This door tops a vacuum's dust bin and lifts the filter tray with it; 50,000 a year. Opened by one finger, it must seal at 7,000 Pa.

Datum: hinge axis; x forward, y left of the bin's centreline, z up. The well, open at its front, has corners (75.5, 35.3), (-4.5, 35.3), (-4.5, -57.7), (2.3, -57.7), (21, -71), (21, -92), (38, -109), (65, -109), (65, -57.9), (75.5, -57.9). Top limit z 3.9.

Hinge posts, 2.5 mm thick, at y 22 and -44, have slots for 3 mm pins. The slots are open at the top; keepers, at z 1.6 to 3.6 and reaching forward to x 1.8, shut the pins in from y 20.8 and -42.8 outward. The tray's rim, at z 0.6, runs about 2 mm inside the well's sides, crosses the open front at x 74.3 and the back at x 5.6, ahead of the posts, and meets a 1.5 mm foam gasket on your part. The tray's 6 by 2 mm magnets face up at z -1.9: (14.3, 26.5), (64.3, 26.5), (18.3, -56.5), (56, -100.5). The filter's top is at z -6, x 11.3 to 68.3, y -50 to 19.

A lug, 7.2 mm wide, at y -8, has its tip at x 76.25, underside z -11.2. A finger lip may reach x 80.

The tray's rim and the top limit leave 3.3 mm, so the lid is a 2 mm ABS plate with its underside at z 1.6. That squeezes the 1.5 mm gasket to 1 mm. At full suction about 8,000 mm² within the rim × 0.007 N/mm² = 56 N pulls it down onto the seal. As a plate 71 mm wide, held at its edges, it sees about 0.4 × 0.007 × 71² / 2² = 3.5 MPa.

Two ears carry 3 mm pins for the posts. Four bosses hold magnets that meet the tray's, so the tray lifts with the lid yet pulls off by hand. Four thin pegs keep the filter down.

The catch is a loop at the front edge, about 1.3 mm thick, that hooks about 0.75 mm under the lug. Its legs are 12.8 mm long, so opening it strains them by 1.5 × 1.3 × 0.75 / 12.8² = 0.9%, which ABS stands many times. A small lip on the loop gives the fingertip its hold.

The model, in CadQuery:

```python
"""Filter lid. The dust bin's door. It swings up and back with the filter, whose clean side stays shut.

The hinge axis, the brief's datum, lies at x -126.3, z 59.1 here; y is the same.
"""

import math
import cadquery as cq

LEFT, RIGHT = 1, -1
SIDES = (LEFT, RIGHT)
THIN = 2.0
DRAFT = 0.6
SHUT_OFF = 3  # draft of the edges at which the halves of a mould shut on each other
TUB_X = -51
TUB_TOP = 60.7
LID_Z = TUB_TOP + THIN
DUST_TOP = 47.9
SILL_Z = 49.7
PLENUM_Z = 53.1
FILTER = (-115, -58, -50, 19)
LID = [(-51, 35, 4), (-121.7, 35, 4), (-121.7, -57.3, 4), (-104.5, -70, 8), (-104.5, -92, 8), (-88, -108.5, 8), (-62.3, -108.5, 6), (-62.3, -57.3, 0.5),
    (-51, -57.3, 4)]
LID_HINGE = (-126.3, 59.1)
LID_POST_YS = (22, -44)
LID_PIN = 3
LID_CATCH_Y = -8
LID_CATCH_W = 15
LID_CATCH_T = 1.3
LID_MAGNETS, LID_MAGNET_Z = [(-112, 26.5), (-62, 26.5), (-108, -56.5), (-70.3, -100.5)], 57.2  # they hold the filter tray to the open lid
MAGNET = (6, 2)

LID_CATCH_X, LID_CATCH_FOOT = TUB_X + 0.15, DUST_TOP - 2.2


def lid_catch_window():
    """A window that widens upward, so that the mould's halves shut on a slope at its edges."""
    height = LID_Z + 1 - DUST_TOP
    flare = height * math.tan(math.radians(SHUT_OFF))
    length = TUB_X + 5 - LID_CATCH_X
    return (
        cq.Workplane(origin=(LID_CATCH_X + length / 2, LID_CATCH_Y, LID_Z + 1))
        .rect(length + 2 * flare, 7.6 + 2 * flare)
        .extrude(-height, taper=SHUT_OFF)
    )


def lid_ear(y):
    """A hinge ear centred on y, its sides leaning in above and below the hinge axis."""
    r = LID_Z - hinge_z
    ear = (
        cq.Workplane("XZ", origin=(0, y, 0))
        .moveTo(hinge_x, LID_Z)
        .lineTo(rear + 1, LID_Z)
        .lineTo(rear + 1, TUB_TOP)
        .lineTo(rear - 0.3, TUB_TOP)
        .lineTo(rear - 0.3, hinge_z)
        .lineTo(hinge_x + r, hinge_z)
        .threePointArc((hinge_x - r * math.sqrt(0.5), hinge_z - r * math.sqrt(0.5)), (hinge_x, LID_Z))
        .close()
        .extrude(2.5, both=True)
    )
    middle = (hinge_x, y, hinge_z)
    upper = cq.Workplane(origin=middle).rect(14, 3.4).extrude(LID_Z + 1 - hinge_z, taper=DRAFT)
    lower = cq.Workplane(origin=middle).rect(14, 3.4).extrude(SILL_Z - hinge_z, taper=DRAFT)
    return ear.intersect(upper.union(lower))


(x0, x1, y0, y1), (hinge_x, hinge_z), rear = FILTER, LID_HINGE, LID[1][0]

lid = cq.Workplane(origin=(0, 0, TUB_TOP)).polyline([(x, y) for x, y, r in LID]).close().extrude(THIN)
for x, y, r in LID:
    lid = lid.edges(cq.selectors.NearestToPointSelector((x, y, TUB_TOP + THIN / 2))).fillet(r)

for y, side in zip(LID_POST_YS, SIDES):
    pin = cq.Workplane("XZ", origin=(hinge_x, y - side * 3, hinge_z)).circle(LID_PIN / 2).extrude(-side * 4.6)
    lid = lid.union(lid_ear(y - side * 3.2)).union(pin)

magnet_posts = cq.Workplane(origin=(0, 0, TUB_TOP)).pushPoints(LID_MAGNETS).circle(8.6 / 2).extrude(LID_MAGNET_Z - TUB_TOP, taper=DRAFT)
filter_posts = (
    cq.Workplane(origin=(0, 0, TUB_TOP))
    .pushPoints([(x, y) for x in (x0 + 3, x1 - 3) for y in (y0 + 3, y1 - 3)])
    .circle(2.4 / 2)
    .extrude(PLENUM_Z - TUB_TOP, taper=DRAFT)
)  # hold the filter down
magnets = cq.Workplane(origin=(0, 0, LID_MAGNET_Z)).pushPoints(LID_MAGNETS).circle((MAGNET[0] + 0.05) / 2).extrude(MAGNET[1])
lid = lid.union(magnet_posts).union(filter_posts).cut(magnets)

# the catch: a springy loop that snaps under the frame's lug, with a lip for a finger
root = cq.Workplane(origin=(TUB_X - 0.5, LID_CATCH_Y, TUB_TOP)).rect(2, LID_CATCH_W).extrude(THIN)
loop = (
    cq.Workplane(origin=(LID_CATCH_X + LID_CATCH_T / 2, LID_CATCH_Y, LID_Z))
    .rect(LID_CATCH_T + 0.2, LID_CATCH_W)
    .extrude(LID_CATCH_FOOT - LID_Z, taper=DRAFT)
)
lip = cq.Workplane(origin=(LID_CATCH_X + 0.5, LID_CATCH_Y, DUST_TOP - 1.2)).box(3.1, 7.2, 1.2, centered=(False, True, False))
lid = lid.union(root).union(loop).union(lip).cut(lid_catch_window())

result = lid
```
